Feed 200 A into a moving 1.2 mm welding wire, right behind the arc, and be quick to replace when worn. The part screws into a brass holder with an M6 × 1 thread, 10 mm deep from its 10 mm wide front face. A wire liner, 4 mm outside, ends 8 mm behind that face. Round the part, a gas nozzle with a 13 mm bore ends 23 mm ahead of the face, and gas must flow freely between the two. Each of 1,500 robots a year leaves with one fitted, and users replace them often.

As this is a wear part beside the arc, it is plain copper, for heat and current, and simple enough to turn from rod.

The wire is picked up by a 2.5 mm bore, 16 mm long, which is easy to drill and to thread the wire into. Only the last 12 mm are drilled to 1.4 mm, 0.2 mm over the wire; there the wire touches and takes its current. Drilling from both ends keeps the fine drill short. A square step between the two bores would be 0.55 mm wide, and the wire's end would catch on it. So the last 0.95 mm of the 2.5 mm bore is a 60° cone, which leads the wire in; a drill ground to that point leaves it.

The threaded end is 8 mm long, the last 2 mm of it a relief, so the 8 mm body seats flat on the holder's face and sheds heat into it. That body leaves at least 2.5 mm all round for gas inside the nozzle. If it were round all over, no spanner could tighten it or quickly free a worn tip. So it has two flats, 6 mm across and 6 mm long, 1 mm behind the taper, which a spanner reaches once the nozzle is off. A 6 mm cutter mills each in one pass.

It stands 20 mm ahead of the holder, 3 mm inside the nozzle's end, where it is shielded from knocks. The last 6 mm taper to 5 mm, which leaves less face for spatter to stick to.

CAD program (FreeCAD, mm):

```python
"""Contact tip. Z is its axis and points toward the arc; the holder's front face lies at z = 62."""

import FreeCAD as App
import Part
from FreeCAD import Vector


def turned(profile):
    """A closed profile of (radius, z) points revolved about Z."""
    points = [Vector(r, 0, z) for r, z in profile]
    face = Part.Face(Part.makePolygon(points + points[:1]))
    return face.revolve(Vector(0, 0, 0), Vector(0, 0, 1), 360)


def sleeve(bore, d, z0, z1):
    return turned([(bore / 2, z0), (d / 2, z0), (d / 2, z1), (bore / 2, z1)])


EDGE = 0.3
WIRE_LEAD_IN = (69.05, 70)  # a cone of 60 degrees leads the wire from the wide bore into the fine one
FLATS, FLATS_LEVEL = 6, 72  # for a spanner: their size, across and along the tip, and their middle

outside = [(3 - EDGE, 54), (3, 54 + EDGE), (3, 62),
           (4 - EDGE, 62), (4, 62 + EDGE), (4, 76), (2.5, 82)]
bore = [(1.25, 54), (1.25, WIRE_LEAD_IN[0]), (0.7, WIRE_LEAD_IN[1]), (0.7, 82)]

part = turned(outside + bore[::-1])
part = part.cut(sleeve(4.6, 2 * 4.6, 60, 62))

for x in (FLATS / 2, -FLATS / 2 - 2):
    seat = Part.makeBox(2, 20, FLATS, Vector(x, -10, FLATS_LEVEL - FLATS / 2))
    part = part.cut(seat)

result = part.removeSplitter()
Part.show(result)
```
